Job: seal a flat hatch cover on the cable outlet of a welding robot's turntable, to IP54, in a shop with dust, spatter and oil mist.

Sizes from the middle of the hatch:
- Cover: aluminium, 3 mm thick, 125 × 116 mm, with 8 mm corners.
- Casting: a milled face with a window of 92 × 82 mm and 10 mm corners.
- Four M4 screws at the corners of a 110 × 100 mm rectangle.

The hatch faces sideways. It is opened for cable repairs, and the seal must not fall out then. 300 a year.

Self-adhesive, soft closed-cell NBR sponge resists the oil and stays on the casting when the cover comes off. A steel-rule die cuts it in one stroke.

The outside follows the cover. The opening is 102 × 92 mm, 5 mm back from the window's edge on every side, so the rubber can't creep into the hole. That leaves a frame about 12 mm wide. On the side where the cables leave, the casting ends 61.5 mm from the middle, so the outer 1 mm of rubber lies over the edge of the cable sleeve's plate. The other 10.5 mm bears on the milled face.

The screws pass through the frame in 4.5 mm holes. The opening's corners have a 16 mm radius, which keeps 10 mm of rubber between each hole and the inside. The sponge is 3 mm thick and pressed to 2 mm. The cover, held only at its corners, is too thin to press a solid sheet from 1.2 mm to 1 mm, a squeeze of 17%. Solid NBR of 60 Shore A pushes back with at least 0.6 MPa, or 7 N per mm of frame. Taken as a beam of half its width, 58 × 3 mm, over the 110 mm between screws, the cover would bow by 5 × 7 × 110⁴ / (384 × 70,000 × 130) = 1.5 mm. With only 0.2 mm of squeeze to lose, such a seal goes slack midway between the screws and can't be counted on for IP54.

The sponge pushes back with about 0.05 MPa, or 0.6 N/mm, and bows the cover by 0.13 mm of the 1 mm squeeze. That leaves 0.87 mm midway between the screws, so the frame stays pressed all the way round, as IP54 needs. The M4 × 10 screws reach 5 mm into the casting; they go in with thread locker and are tightened only until the cover stands 2 mm off the face, about 1½ turns after it touches the sponge.

CAD program (OpenSCAD, mm):

```openscad
// Outlet gasket.

$fn = 96;

GASKET_T = 3;  // soft closed-cell NBR sponge, pressed to 2 under the cover
GASKET_EYE = 4.5;
OUTLET = [126, 116];
OUTLET_SCREWS = [110, 100];
OUTLET_WINDOW = [92, 82];
CLEAR = 4.5;  // M4 clearance hole

module centred(length, width, radius) {
    offset(r = radius)
        square([length - 2 * radius, width - 2 * radius], center = true);
}

module outlet_outline() {
    centred(OUTLET[0] - 1, OUTLET[1], 8);
}

module opening() {
    centred(OUTLET_WINDOW[0] + 10, OUTLET_WINDOW[1] + 10, 16);
}

module corners(length, width) {
    for (a = [-1, 1], b = [-1, 1])
        translate([a * length / 2, b * width / 2])
            children();
}

linear_extrude(height = GASKET_T)
    difference() {
        union() {
            difference() {
                outlet_outline();
                opening();
            }
            corners(OUTLET_SCREWS[0], OUTLET_SCREWS[1])
                circle(r = CLEAR / 2 + GASKET_EYE);
        }
        corners(OUTLET_SCREWS[0], OUTLET_SCREWS[1])
            circle(d = CLEAR);
    }
```
